Datum: the rod's outer shoulder, z = 0, positive toward the piston.

- It carries the thrust of a 32 mm air cylinder to the load.
- Load end: M10 x 1.25, 22 mm long, ending at the shoulder; a spanner must hold the rod here against 7 N m.
- Bush 12.04 mm; the seal lips on its outer side are 11.3 mm and wider when free. The rod is pushed through them piston end first. In use, the first 80 mm from the datum stays outside them.
- Piston: centring bore 10.5 mm with its seat at z = 230.4, then an 8.2 mm hole to z = 240, where an M8 x 1 nut bears, 11.5 mm of thread long. No air may pass between piston and rod.
- Ahead of the piston, a plastic collar (10.6 mm bore, 1.5 mm thick) must be trapped but not clamped against the face at z = 226.
- Loads: 965 N along it; 25 N sideways at the tip, 211 mm from the bush's middle.
- Washed daily; 20,000 a year.

Daily washing rules out a plated steel rod that rusts once scratched, so it is turned from 316 bar and its running face ground to 11.95 mm.

Bending is worst at the bush: 25 × 211 / 168 mm³ = 31 MPa, which is low. The tip's play matters more, so the bush has only 0.09 mm.

At z = 224.4 the rod steps down, first by a taper to 11.3 mm that leads it through the seal lips. The step stands 1.6 mm off the piston's face, so the 1.5 mm collar is held loosely. A 10.47 mm journal, 6 mm long, centres the piston, and its end takes the clamp force. An O-ring groove of 8.9 mm in it squeezes a 1 mm ring by 20%.

The M8 x 1 stud ends at z = 250.4, so it fills 10.4 mm of the nut.

Two flats, 10 mm across and 6 mm long, lie just behind the shoulder, where they never reach the seals.

The model, in OpenSCAD:

```openscad
// Piston rod.

$fn = 96;
eps = 0.01;

stroke = 85;
body_length = 94 + stroke;          // ISO 15552: between the mounting faces
cap_length = 28;
spigot_length = 6;
rod_d = 12;
rod_play = 0.05;
rod_out = 26 + 75;                  // ISO 15552: WH, and the extra length of this version
rod_m = 10;
rod_thread = 22;
rod_relief_d = 8.3;
rod_relief_w = 1.3;
flats_af = 10;
flats_length = 6;
rod_point = 1.5;
rod_point_r = 1;
journal_d = 10.5;                   // centres the piston, whose seat bears on its end
journal_length = 6;
journal_play = 0.03;
shoulder_d = 11.3;                  // lead-in for scraper and rod seal, which go on from this end
shoulder_lead = 0.9;
rod_groove_d = 8.9;
rod_groove_w = 1.3;
rod_groove_at = 2.9;
stud_m = 8;
stud_end = 26;
stud_relief_d = 7.4;
stud_relief_w = 1.5;
piston_length = 22;
boss_foot = 4;
boss_play = 0.1;
boss_collar = 1.5;
buffer = 2;
spigot_end = cap_length + spigot_length;
piston_x = body_length - spigot_end - buffer - piston_length;
collar_room = boss_collar + boss_play;
shoulder_x = piston_x + boss_foot - collar_room;
rod_length = rod_out + shoulder_x;  // between its two shoulders

// The half section of a round piece, from [diameter, z] corners.
module half_section(points) {
    polygon([for (p = points) [p[0] / 2, p[1]]]);
}

// The half section of a groove in a shaft, down to diameter d.
module groove(d, start, width) {
    translate([d / 2, start]) square([10, width]);
}

// The rounded corner between the end face and the cone of the thread's point.
point_turn = atan2(rod_point, 1);
point_steps = 16;
point_arc = [
    for (i = [0 : point_steps])
        let (a = -90 + point_turn * i / point_steps)
        [rod_m - 2 + 2 * rod_point_r * (cos(a) - tan(point_turn / 2)),
         -rod_thread + rod_point_r * (1 + sin(a))]
];

// z runs from the outer shoulder toward the piston.
rod_end_outline = concat(point_arc, [
    [rod_m, -rod_thread + rod_point],
    [rod_m, 0],
    [rod_d - rod_play - 0.8, 0],
    [rod_d - rod_play, 1]
]);

journal = journal_d - journal_play;
step = rod_length + journal_length;
tip = rod_length + stud_end;
rod_stud_outline = [
    [rod_d - rod_play, rod_length - shoulder_lead],
    [shoulder_d, rod_length],
    [journal, rod_length],
    [journal, step - 0.2],
    [journal - 0.2, step],
    [stud_m, step],
    [stud_m, tip - 0.8],
    [stud_m - 1.6, tip]
];

difference() {
    rotate_extrude()
        difference() {
            half_section(concat([[0, -rod_thread]], rod_end_outline, rod_stud_outline, [[0, tip]]));
            groove(rod_relief_d, -rod_relief_w, rod_relief_w);
            groove(rod_groove_d, rod_length + rod_groove_at, rod_groove_w);
            groove(stud_relief_d, step, stud_relief_w);
        }
    for (way = [-1, 1])
        translate([way * (flats_af + rod_d) / 2, 0, (flats_length - eps) / 2])
            cube([rod_d, rod_d, flats_length + eps], center = true);
}
```
